This cover closes the front and flanks of a ring bender's head against scale and fingers; 150 a year. Heights are from the floor, depths from the front plate's face, widths from mid-plane.

Outside it is 630 wide, with shoulders at 956 and flanks leaning in 39 degrees up to 1,196. The deck, at 720, must not carry it; the hood starts 204 back. The head plates' edges lie 3.5 inside that outline. From 1,174 up and 115 back, the flanges of the head's lid lie right under the slopes.

It comes off forward with bearings and gauge in place, once rolls, side guides and the housings' grease nipples are off, and clears:
- bearing housings, 120 round, ±152.5/924, each with a grease nipple 10 proud underneath, in front of the cover
- gauge bezel, 69, 240 right/813
- guide posts, 22, ±288/924 and ±93/1,174
- slide, 100 wide and 106 high, sweeping 945 to 1,156; it falls at 9 mm/s, only while a button is held, and a shutter behind it keeps fingers in the window from the gears

M6 threads wait at ±216/732 in front and, on each flank, 104 back/732, 137/1,186 and 192 back at 782, 936, 971, 1,074 and 1,186.

A cover that pulls off forward has to be open behind, so it is a face with its flanges turned back. I cut it from 2 mm DC01 by laser and fold four flanges, one for each side and each slope, 206 mm deep overall so that they end where the hood begins. Side and slope flanges part at the shoulders when folded, and the seams there are welded shut.

The plates' edges are 3.5 mm inside the outline, so 1.5 mm stays free behind the sheet, except over the lid, which lies loose until the cover's screws hold it. The cover therefore slides over welded plates without jamming, and the gap is packed where screws enter the plates' edges. It hangs on those screws, 1 mm above the deck.

The openings follow what passes through them: 124 mm round the bearing housings, 70.5 round the bezel and 30 round the posts. The grease nipples reach 8 mm past the housings' openings, so they are unscrewed first. The window is 110 x 246 mm, which leaves the slide 5 mm at each side, and 15 below and 20 above at the ends of its stroke.

The cover alone does not keep fingers out of the window: up to 120 mm stands open under the raised slide, and 125 above the lowered one. The shutter guards the gears, but the falling slide can still crush a finger under it, and the rising slide one above it, as the 15 and 20 mm left at the ends are less than the 25 a finger needs. Only the slow feed and the held button are against that. Hands must stay out of the window while the slide moves, and a warning sign must be added beside it to say so.

CAD program (CadQuery, mm):

```python
"""Head cover. The face with four deep flanges, whose seams at the shoulders are welded; it hangs on its screws, clear of the deck.

In the solid, z = 0 is the deck, 720 above the floor, and y = 0 the cover's own face, 2 in front of the front plate's.
The constants in Y count from 18 in front of the front plate's face, and those in Z from the floor.
"""

import math
import cadquery as cq


def sin(degrees):
    return math.sin(math.radians(degrees))


def cos(degrees):
    return math.cos(math.radians(degrees))


def tan(degrees):
    return math.tan(math.radians(degrees))


REAR = (0, 1, 0)
SIDES = (1, -1)
CLEAR = {4: 4.5, 5: 5.5, 6: 6.6, 8: 9, 10: 11, 12: 13.5}
BASE_W = 630
BASE_H = 720
HALF = BASE_W / 2
SHEET = 2
SHOULDER_Z, COVER_TOP, SLOPE, COVER_Y, COVER_END, COVER_GAP = 956, 1196, 39, 16, 222, 1
BACK_Y = 200
BACK_T = 20
BACK_MID = BACK_Y + BACK_T / 2
WINDOW_W, WINDOW_Z, COVER_SLOT_TOP = 110, 930, 1176
SKIRT_Z, FACE_SCREW_X, CHEEK_SCREW_Y, SIDE_SCREW_ZS, SLOPE_SCREW_ZS = 732, 216, 122, (782, 936), (971, 1074, 1186)
LID_SCREW_Y = 155
GAUGE_X = 240
GAUGE_Z = 813
BEZEL_D = 69
ROLL_X = 152.5
ROLL_Z = 924
BOSS_D = 120
GUIDE_X = 288
GUIDE_LEAN = 38
POST_SPAN = 317
POSTS = [(s * (GUIDE_X - k * POST_SPAN * sin(GUIDE_LEAN)), ROLL_Z + k * POST_SPAN * cos(GUIDE_LEAN)) for s in SIDES for k in (0, 1)]
POST_HOLE = 30


def flange(a, b, rise, leg, past=(0, 0), t=SHEET):
    """A square flange on the sheet's edge from a to b, anticlockwise about rise; its flat part runs past the ends."""
    length = (b - a).Length
    plane = cq.Plane(origin=a, xDir=(b - a).cross(cq.Vector(rise)), normal=a - b)
    bend = (
        cq.Workplane(plane)
        .moveTo(0, 0)
        .threePointArc((2 * t * sin(45), 2 * t * (1 - cos(45))), (2 * t, 2 * t))
        .lineTo(t, 2 * t)
        .threePointArc((t * sin(45), 2 * t - t * cos(45)), (0, t))
        .close()
        .extrude(-length)
    )
    flat = (
        cq.Workplane(plane)
        .workplane(offset=past[0])
        .polyline([(t, 2 * t), (2 * t, 2 * t), (2 * t, leg), (t, leg)])
        .close()
        .extrude(-(length + sum(past)))
    )
    return bend.union(flat)


def gable(slope, top, inset=0.0, foot=0):
    """Foot, shoulder and top corner of the head's or hood's right half, with heights from the deck."""
    knee = SHOULDER_Z - inset * tan(slope / 2)
    return [(HALF - inset, foot), (HALF - inset, knee - BASE_H), (HALF - inset - (top - knee) * tan(slope), top - BASE_H)]


def both_halves(points):
    return [*points, *((-x, z) for x, z in reversed(points))]


def on_slope(side, y, z):
    """A point on the cover's slope, with its height from the deck, and the way inward there."""
    inward = cq.Vector(-side * cos(SLOPE), 0, -sin(SLOPE))
    return cq.Vector(side * (HALF - (z - SHOULDER_Z) * tan(SLOPE)), y, z - BASE_H), inward


def cover_screws():
    """Each screw in the cover's flanges: its seat, and the way inward."""
    seats = []
    for s in SIDES:
        seats += [(cq.Vector(s * HALF, y, z - BASE_H), cq.Vector(-s, 0, 0)) for y, z in ((CHEEK_SCREW_Y, SKIRT_Z), *((BACK_MID, z) for z in SIDE_SCREW_ZS))]
        for y, z in (*((BACK_MID, z) for z in SLOPE_SCREW_ZS), (LID_SCREW_Y, SLOPE_SCREW_ZS[-1])):
            seats.append(on_slope(s, y, z))
    return seats


corners = both_halves(gable(SLOPE, COVER_TOP - 2 * SHEET * sin(SLOPE), 2 * SHEET, COVER_GAP))
relief = SHEET / 2
seam = SHEET * tan(SLOPE / 2) - 0.1 + relief

part = (
    cq.Workplane("XZ")
    .polyline(corners)
    .close()
    .pushPoints([(0, (WINDOW_Z + COVER_SLOT_TOP) / 2 - BASE_H)])
    .rect(WINDOW_W, COVER_SLOT_TOP - WINDOW_Z)
    .pushPoints([(s * ROLL_X, ROLL_Z - BASE_H) for s in SIDES])
    .circle(BOSS_D / 2 + 2)
    .pushPoints([(x, z - BASE_H) for x, z in POSTS])
    .circle(POST_HOLE / 2)
    .pushPoints([(GAUGE_X, GAUGE_Z - BASE_H)])
    .circle(BEZEL_D / 2 + 0.75)
    .pushPoints([(s * FACE_SCREW_X, SKIRT_Z - BASE_H) for s in SIDES])
    .circle(CLEAR[6] / 2)
    .extrude(-SHEET)
)

for k, at_a, at_b in ((0, 1, 0), (1, 0, 1), (3, 1, 0), (4, 0, 1)):  # which end lies at the shoulder
    b, a = (cq.Vector(x, 0, z) for x, z in corners[k:k + 2])
    step = (b - a).normalized() * relief
    part = part.union(flange(a + step * at_a, b - step * at_b, REAR, COVER_END - COVER_Y, (seam * at_a, seam * at_b)))

for point, inward in cover_screws():
    seat = cq.Plane(origin=point - cq.Vector(0, COVER_Y, 0), xDir=REAR, normal=inward)
    part = part.cut(cq.Workplane(seat).circle(CLEAR[6] / 2).extrude(2 * SHEET, both=True))

result = part
```
